A hydraulic cylinder pivots at its foot on a pin that is held at one end only. This part supports the pin beside the cylinder.

Datum: the outer face of the post's 4 mm steel web, on the pin's axis.
- The pin's journal is 24.88 mm across; its 16 mm threaded end goes on through the web to a nut.
- A 6 mm steel cheek, 16 to 22 mm out, can hold the part a second time; its hole is cut to suit.
- The cylinder's eye runs from 29 to 75 mm out and must swing freely.
- The cylinder pushes up to 6.3 kN, at 52 mm out, square to the pin.
- Outdoors, wet.
- 150 a year.

With the push 52 mm out, the pin tries to lever itself out of its seat, so the seat should be as long as the room allows. I make it 28.5 mm, which leaves 0.5 mm to the cylinder's eye.

The push acts 38 mm beyond the seat's middle, a moment of 238 N m. The peak pressure in the bore is then about 70 MPa from levering and 9 from the direct load, well within S355.

The part is turned and bored from bright bar: 45 mm outside, 25 mm bore, so the wall is 10 mm. It is welded to the web at one end and to the cheek near the other, and the two plates share the levering. A 0.5 mm lead-in helps the pin in, and a 1 mm chamfer breaks the outer edge.

The part in OpenSCAD (millimetres):

```openscad
// Cylinder boss.

$fn = 96;

CHAMFER = 1;
LEAD_IN = 0.5;
UPRIGHT = [90, 26, 4];
UPRIGHT_X = 206;
PIVOT_D = 25;
CYLINDER_X = 262;
EYE_W = 46;
BOSS_L = CYLINDER_X - EYE_W / 2 - 0.5 - UPRIGHT_X - UPRIGHT[2];
BOSS_D = 45;

// A body of revolution about z from the corners [radius, z] of its half section.
module turned(corners) {
    rotate_extrude()
        polygon(corners);
}

r = BOSS_D / 2;
bore = PIVOT_D / 2;

turned([
    [bore, 0],
    [r, 0],
    [r, BOSS_L - CHAMFER],
    [r - CHAMFER, BOSS_L],
    [bore + LEAD_IN, BOSS_L],
    [bore, BOSS_L - LEAD_IN]
]);
```
